On a pump whose impeller sits on the engine's crankshaft, something must carry the impeller's clamping force back to the shaft's shoulder. Distances are from that shoulder.
- Shaft 20 mm across; shoulder 25 mm across.
- The impeller's hub starts at 34 mm, with a 0.5 mm shim, 26 mm across, in front of this part.
- An M8 bolt at the shaft's end, tightened to 10 N m, clamps the stack with about 6 kN.
- The shaft seal surrounds it: a fixed ring of 28 mm bore and a turning one of 27 mm bore. Neither may be touched.
- The impeller is keyed to the shaft and must run true at 3,600 rpm.
- Damp from the seal's leakage; 20,000 a year.

This is a plain spacer, so its ends matter most: if they aren't square, the impeller wobbles. It is mild steel tube, bored, parted off and faced at both ends, then zinc plated against the damp.

The length is what the shim leaves, 33.5 mm. The outside matches the shoulder at 25 mm, which gives full bearing there and leaves 1 mm all round inside the seal's turning ring. The bore is 20.1 mm, so that it slides onto the shaft by hand.

The ring's section is 174 mm², and 6 kN on it is about 35 MPa, far below the steel's yield. The impeller's key takes the torque, so the sleeve needs no keyway.

CAD program (CadQuery, mm):

```python
"""Sleeve. Carries the impeller's clamping load back to the shaft's shoulder, on the seal's dry side"""

import cadquery as cq

COVER_DEPTH = 30
JOURNAL_D = 25
JOURNAL_L = 7
SHAFT_D = 20
SEAT_Z = 11
SHIM_T = 0.5
SHOULDER_Z = JOURNAL_L - COVER_DEPTH
SLEEVE = (JOURNAL_D, SHAFT_D + 0.1, SEAT_Z - SHIM_T - SHOULDER_Z)


def ring(outside, bore, thickness):
    return cq.Workplane("XY").circle(outside / 2).circle(bore / 2).extrude(thickness)


result = ring(*SLEEVE)
```
